Front half of the left shoulder ball for a toy robot, 100,000 a year. The ball joins the arm to the shoulder shaft.

Datum is the ball's centre, x outward, with the seam plane facing forward. The armhole in the torso is a cone about the shaft, 24.8 mm across at its floor, x = −15.3 mm, and 29.1 mm at x = −10 mm, about where the torso's skin ends. The shaft, 10 mm thick, enters from the inner side. Its head is 14 mm square and lies from x = −13.1 to −11.2 mm. It turns the ball with up to 160 mN·m.

The arm begins with a disc 24 mm across and 10 mm thick, centred on the seam, which turns about a fore-and-aft pivot at x = 3 mm. It has an 8.3 mm bore, and in its middle a rubber ring of 8 × 1.5 mm in a 10.4 mm seat. Opposite the arm, the disc has a notch 61° wide with its floor at 8.1 mm radius.

The arm must spread from 21° to 66° and stop there. The rear half brings one 2.2 mm screw on the pivot line, and its own post ends 3 mm behind the seam.

One screw has to close the ball, and it sits on the pivot line, so the pivot post becomes the screw boss. The post is 8 mm thick and runs right through the rubber ring to 3 mm behind the seam. That way the ring sits on one unbroken surface. A tapered nose leads it in. The ring's 1.5 mm cord is squeezed into 1.2 mm, and this friction holds the arm's pose.

The ball is 31.4 mm across, with a wall of 1.6 mm. Toward the torso it narrows with the armhole, which leaves 0.6 mm all round at the floor and 0.7 mm at x = −10 mm. Cheeks stand 0.25 mm off the disc. A slot lets the arm out below and to the side.

For the stops, a rib 16° wide reaches into the disc's notch: 61° less 16° leaves the 45° of travel. Further ribs close round the square head, so the shaft can neither turn in the ball nor pull out.

It is moulded in dark ABS from a plain two-plate mould. A curved rib and two fins shape the outside.

The pivot stands on a boss 11 mm across. With only a pilot hole in it, even one that ended 10 mm before the seam, the last 5.5 mm up to the front skin would be solid. That would sink in plain sight and hold up every shot. So the pivot is cored from the front: 7.5 mm across to 7 mm before the seam, then 4.8 mm across to 3.5 mm before it. This leaves walls of 1.5 to 1.8 mm, and a round recess in the front skin. The pilot hole ends 2 mm before the seam, still 1.3 mm past the screw's tip. Round that hole the post stays 3.1 mm thick, for the ring needs its 8 mm. It and the stop rib's tip cool last; whether the post sinks under the ring, the first shots must show.

Solid ribs would be too thick as well, and would hold up the shot even with the pivot cored. Above and below the square head they would be lumps 5 mm thick, and the stop rib would grow from 2.4 mm at its tip to 4.8 mm at the wall. So they are hollow from the seam, down to the 1.6 mm wall. At the seam, 1.2 mm stands against the head, and 1.2 mm along each flank of the stop rib from 13 mm off the pivot outward. The shaft's 160 mN·m, over the head's 14 mm, presses on its ribs with only 11 N. The stop rib's tip, which meets the disc, stays solid and, with its draft, up to 3.9 mm thick; whether the front skin sinks there, the first shots must show.

CAD program (CadQuery, mm):

```python
"""Ball left front."""

import math
import cadquery as cq

DRAFT, PIN_DRAFT = 1.0, 0.6
SCREW_PILOT, SCREW_BOSS = 1.75, 4.8
SPIGOT = 1.0
PIVOT_OUT = 3
SPREAD_RANGE = (21, 66)
SHAFT_D = 10
SHAFT_HEAD = (14, 1.9)
BALL_R = 15.7
BALL_INNER = -15
DISC_HALF = 5
BALL_RIB = (10.3, 0, 70, 1.5)  # radius, middle, half angle, width
PIVOT_D = 8
PIVOT_PAST = 3  # the front ball half's post runs through the ring, and meets the rear half's this far behind it
SPREAD_STOP, NOTCH_R = 8, 8.1  # half the angle of the rib in the ball; the floor of the disc's notch
RIB = 1.2  # thickness against the shaft's head, and along the flanks of the hollow stop rib


def tan(a):
    return math.tan(math.radians(a))


def polar(r, a, about=(0, 0)):
    return about[0] + r * math.cos(math.radians(a)), about[1] + r * math.sin(math.radians(a))


def box(u0, u1, v0, v1):
    return [(u0, v0), (u1, v0), (u1, v1), (u0, v1)]


def outline(workplane, corners, grow=0.0):
    """A closed wire through counterclockwise corners (u, v, radius), moved outward by grow."""
    at = [cq.Vector(*c[:2]) for c in corners]
    count = len(at)
    ways = [(at[(k + 1) % count] - at[k]).normalized() for k in range(count)]
    outs = [cq.Vector(w.y, -w.x) for w in ways]
    at = [p + (outs[k - 1] + outs[k]) * (grow / (1 + outs[k - 1].dot(outs[k]))) for k, p in enumerate(at)]
    turns = []
    for k, (p, c) in enumerate(zip(at, corners)):
        if len(c) > 2:
            half_bend = ways[k - 1].getAngle(ways[k]) / 2
            r = max(c[2] + grow, 0.1)
            run = r * math.tan(half_bend)
            middle = p + (ways[k] - ways[k - 1]).normalized() * (r / math.cos(half_bend) - r)
            turns.append((p - ways[k - 1] * run, middle, p + ways[k] * run))
        else:
            turns.append((p, None, p))
    wire = workplane.moveTo(turns[-1][2].x, turns[-1][2].y)
    for a, m, b in turns:
        wire = wire.lineTo(a.x, a.y)
        if m is not None:
            wire = wire.threePointArc((m.x, m.y), (b.x, b.y))
    return wire.close()


def prism(corners, start, end, grow=0.0, draft=DRAFT):
    """The outline drawn from level start to level end, narrowing by the draft (widening, if that is negative)."""
    wires = [
        outline(cq.Workplane("XZ").workplane(offset=level), corners, grow - abs(level - start) * tan(draft)).val()
        for level in (start, end)
    ]
    return cq.Workplane(obj=cq.Solid.makeLoft(wires, True))


def post(d, start, end, draft=PIN_DRAFT):
    """A round post or hole on the pivot, d across at level start, narrowing by the draft toward level end."""
    length = abs(end - start)
    cone = cq.Solid.makeCone(
        d / 2, d / 2 - length * tan(draft), length, cq.Vector(PIVOT_OUT, -start, 0), cq.Vector(0, start - end, 0)
    )
    return cq.Workplane(obj=cone)


def turned(profile):
    """A profile of (radius, level, corner radius) turned about the shaft's axis."""
    return outline(cq.Workplane("ZX"), profile).revolve(360, (0, 0), (0, 1))


def arc_slot(r, middle, swing, width, start, end):
    a, b, w = middle - swing, middle + swing, width / 2
    return (
        cq.Workplane("XZ")
        .workplane(offset=start)
        .moveTo(*polar(r + w, a))
        .threePointArc(polar(r + w, middle), polar(r + w, b))
        .threePointArc(polar(w, b + 90, polar(r, b)), polar(r - w, b))
        .threePointArc(polar(r - w, middle), polar(r - w, a))
        .threePointArc(polar(w, a + 270, polar(r, a)), polar(r + w, a))
        .close()
        .extrude(end - start)
    )


def sector(inner, outer, middle, half, about=(0, 0)):
    return [polar(r, middle + k * half, about) for r, k in ((inner, -1), (outer, -1), (outer, 1), (inner, 1))]


def skin(up):
    return turned([
        (0, BALL_INNER - 0.3),
        (12 + up, BALL_INNER + 0.1),
        (BALL_R + up, -5, 14 + up),
        (BALL_R + up, 15.2 + up, 14.5 + up),
        (0, 15.3 + up),
    ])


def stop(inner, outer):
    # its outer corner ends inside the rib that holds the head in
    return sector(inner, outer, 90 + sum(SPREAD_RANGE) / 2, SPREAD_STOP, (PIVOT_OUT, 0))


def make_ball_left_front():
    """The left shoulder, about its centre."""
    r, cheek = BALL_R, DISC_HALF + 0.25
    head = BALL_INNER + 1.9 + SHAFT_HEAD[1]
    flank = SHAFT_HEAD[0] / 2 + 0.15

    half = (
        skin(0)
        .union(arc_slot(*BALL_RIB, cheek, 20).intersect(skin(0.45)))  # the curved rib on each cheek
        .union(prism([(-5, 13), (6.5, 11.5), (6, r + 0.9, 0.6), (-3, r + 1.1, 0.6)], 0, 2.6, draft=8))  # the fin on top
        .union(prism([(-6, 10.5), (4.5, 10.5), (4, r - 0.3, 0.6), (-4.5, r - 0.3, 0.6)], 0, 6.4, draft=8))  # and the ridge beside it
    )

    hollow = turned([
        (0, BALL_INNER + 1.3),
        (10.9, BALL_INNER + 1.75),
        (r - 1.6, -4.7, 12.4),
        (r - 1.6, 13.6, 12.9),
        (0, 13.7),
    ])
    for corners in (
        box(head + 0.1, head + 1.4, -15, 15),
        box(BALL_INNER, head + 1, flank, flank + RIB),
        box(BALL_INNER, head + 1, -flank - RIB, -flank),
    ):
        hollow = hollow.cut(prism(corners, -1, 20, draft=-PIN_DRAFT))
    hollow = hollow.cut(post(11, cheek, 20, -DRAFT))
    # stops the spread both ways; hollow from 13 off the pivot outward
    stop_rib = prism(stop(NOTCH_R + 0.4, 17.9), -1, 20, draft=-PIN_DRAFT).cut(
        prism(stop(11.9, 20), -2, 21, grow=-RIB, draft=PIN_DRAFT)
    )
    hollow = hollow.cut(stop_rib)

    half = (
        half.cut(hollow)
        .intersect(cq.Workplane("XZ").rect(800, 800).extrude(400))
        .cut(prism([(-1.8, -20), (25, -20), (25, 12.4), (4, 12.4), (-1.8, 0)], -1, cheek))
        .cut(cq.Workplane("YZ").workplane(offset=BALL_INNER - 1).circle(SHAFT_D / 2 + 0.1).extrude(3.5))
    )

    return (
        half.union(post(PIVOT_D, -1.2, cheek + 1, -PIN_DRAFT))
        .union(post(PIVOT_D, -1.2, -PIVOT_PAST, 18))  # its nose leads into the ring
        # cored from the front, so that the skin doesn't sink
        .cut(post(7.5, 7, 20, -PIN_DRAFT))
        .cut(post(4.8, 3.5, 8, -PIN_DRAFT))
        # the spigot with its pilot hole
        .union(post(SCREW_BOSS - 0.5, -PIVOT_PAST - SPIGOT, -PIVOT_PAST, -14))
        .cut(post(SCREW_PILOT + 0.1, -PIVOT_PAST - SPIGOT - 0.5, -PIVOT_PAST + 5))
    )


result = make_ball_left_front()
```
